Four arms hold a fan in front of a panel's opening, and also carry the rings that keep fingers out. Air blows out between them, so they should block little.

Radii are from the fan's axis, heights from the panel's outer face.
- The motor's flat face is at height 43, tapped M4 at radius 29 for each arm.
- The panel is threaded M6 at radius 150, in line with that.
- Nine rings of 3 mm wire, radii 42 to 126 in steps of 10.5, are welded on with their undersides at height 47.
- Seven more have radius 136.5: six are welded on from inside, centred at heights 8.5 to 39.5, and one in front, at 48.3.

Fan and rings weigh 2.5 kg. The axis is horizontal, so each arm takes 6.1 N across it. Indoors; 6,000 a year.

A wire has no place for a screw, but a closed loop of wire has one at each end. Each arm is a loop of 4 mm wire with its two sides 10.5 mm apart. The 6.5 mm between them passes the M6 screw at the panel and the M4 at the motor, under washers.

From the motor's face the loop runs out to radius 140, turns down along the outer rings, and turns out again to a foot flat on the panel. Its 4 mm thickness on the motor's face gives the rings their height of 47.

As a plain lever from the panel, a leg sees 6.1 × 43 / (2 × 6.28) = 21 MPa, low for steel.

All bends have the same 5.25 mm radius, so one bending tool makes them. The ends meet at radius 89, midway between two rings, where the butt weld is clear of the ring welds. Low-carbon C10C welds without hardening; the finished guard is coated.

CAD program (CadQuery, mm):

```python
"""Guard arm."""

from math import sqrt
import cadquery as cq

MOTOR_SCREW_R, FOOT_R, MOTOR_FACE = 29, 150, 43
RING_WIRE, ARM_WIRE, ARM_SPAN, SET_DOWN = 3, 4, 10.5, 0.045  # the welder sets crossing wires down into each other
GUARD_TOP = MOTOR_FACE + ARM_WIRE
OUTER_RING = 136.5
ARM_BEND = ARM_SPAN / 2
SPOKE_LEG, ARM_TOP, ARM_SEAM = OUTER_RING + (RING_WIRE + ARM_WIRE) / 2 - SET_DOWN, GUARD_TOP - ARM_WIRE / 2, 89
ARM_LEG = sqrt(SPOKE_LEG ** 2 - ARM_BEND ** 2)
ARM_HALF = [(MOTOR_SCREW_R - ARM_BEND, ARM_TOP), (ARM_LEG, ARM_TOP), (ARM_LEG, ARM_WIRE / 2), (FOOT_R + ARM_BEND, ARM_WIRE / 2)]
ARM = [(ARM_SEAM + 0.1, ARM_BEND, ARM_TOP), *[(x, ARM_BEND, z) for x, z in ARM_HALF[1:]], *[(x, -ARM_BEND, z) for x, z in ARM_HALF[::-1]],
       (ARM_HALF[0][0], ARM_BEND, ARM_TOP), (ARM_SEAM - 0.1, ARM_BEND, ARM_TOP)]


def centre_line(points, radius):
    """Straight runs joined by right-angle bends."""
    points = [cq.Vector(*p) for p in points]
    edges, start = [], points[0]
    for before, corner, after in zip(points, points[1:], points[2:]):
        into, out = (corner - before).normalized(), (after - corner).normalized()
        bend_start, bend_end = corner - into * radius, corner + out * radius
        if (bend_start - start).Length > 1e-6:  # the U-turns have no straight between their bends
            edges.append(cq.Edge.makeLine(start, bend_start))
        edges.append(cq.Edge.makeTangentArc(bend_start, into, bend_end))
        start = bend_end
    edges.append(cq.Edge.makeLine(start, points[-1]))
    return cq.Wire.assembleEdges(edges)


result = cq.Workplane("YZ", origin=ARM[0]).circle(ARM_WIRE / 2).sweep(centre_line(ARM, ARM_BEND))
```
